A rollator's handle post slides in the open top of an aluminium leg. Two of these pieces line the gap. Datum: the leg's top, on its centreline.

- Leg: bore 20 × 36 mm with 6 mm corners; outside 24 × 40 mm with 8 mm corners.
- Post: 17 × 32 mm, 5.5 mm corners, coated. It must slide by hand without rattling.
- A collar leaves 2 mm of height above the leg's end.
- Two M4 screws come through one side of the leg, 14 and 31 mm down and 4 mm behind the centreline. Their tips reach 9 mm from the centreline.
- A 6 mm lock pin crosses 41 mm down.
- The handle's moment presses the post against the lining, front or rear, with about 1.1 kN. The pressure must stay off the leg's open end.
- Pulled right up, a bush on the post strikes the lining from below.
- Rain and grit; no greasing. 240,000 pieces a year.

The lining needs low friction without grease and must keep its size when wet, so I choose acetal. At this number it is injection moulded, as half shells that close round the post. Both halves come from one tool: each has screw holes on both sides of the centreline, so it fits either way round.

The walls are about 1.3 mm at the sides and 1.8 mm front and rear, which leaves 0.25 mm of play on the post. The shell reaches 35 mm down, 3 mm short of the lock pin. From 4 mm below the leg's top upwards the bore is relieved by 0.3 mm a side, so the post presses on the lower 31 mm and not on the leg's open edge. Over 17 × 31 mm, 1.1 kN is about 2 MPa on average.

A 2 mm flange sits on the leg's end under the collar and holds the shell when the bush strikes it. The 4.6 mm holes clear the screw tips.

The model, in FreeCAD:

```python
"""Post liner."""

import math

import FreeCAD as App
import Part
from FreeCAD import Vector

WALL = 2
LEG = (24, 40, 8)
POST = (17, 32, 5.5)
LINER_Z = (-35, 2)
LINER_PLAY = 0.25
LINER_BEARS = -4
LINER_RELIEF = 0.6
COLLAR_SCREWS = [(-4, -14), (-4, -31)]
LEG_BORE = (LEG[0] - 2 * WALL, LEG[1] - 2 * WALL, LEG[2] - WALL)


def half_bar(section, grow, low, high):
    """One side of a rounded bar that stands along y, drafted from its middle plane."""
    across, deep, corner = section
    side = (deep + grow) / 2
    height = (across + grow) / 2
    inset = height * math.tan(math.radians(0.6))
    # a wedge narrows along its own y, so it is turned up to z
    bar = Part.makeWedge(
        -side, 0, -high, -high + inset, -side + inset,
        side, height, -low, -low - inset, side - inset,
    ).rotated(Vector(0, 0, 0), Vector(1, 0, 0), 90)
    top_edges = [
        e
        for e in bar.Edges
        if e.BoundBox.ZMin > height - 0.01 and e.BoundBox.XLength < 0.01
    ]
    return bar.makeFillet(corner + grow / 2, top_edges)


screw_holes = [
    Part.makeCylinder(4.6 / 2, LEG[0], Vector(s * y, z, 0))
    for y, z in COLLAR_SCREWS
    for s in (-1, 1)
]
below_split = Part.makeBox(100, 100, 1, Vector(-50, -50, 0.3 - 1))

liner = (
    half_bar(LEG_BORE, -0.1, *LINER_Z)
    .fuse(half_bar(LEG, 0, 0, LINER_Z[1]))
    .removeSplitter()
    .cut(half_bar(POST, LINER_PLAY, LINER_Z[0] - 1, LINER_Z[1] + 1))
    .cut(half_bar(POST, LINER_PLAY + LINER_RELIEF, LINER_BEARS, LINER_Z[1] + 1))
    .cut(screw_holes)
    .cut(below_split)
    .removeSplitter()
)

result = liner
Part.show(result)
```
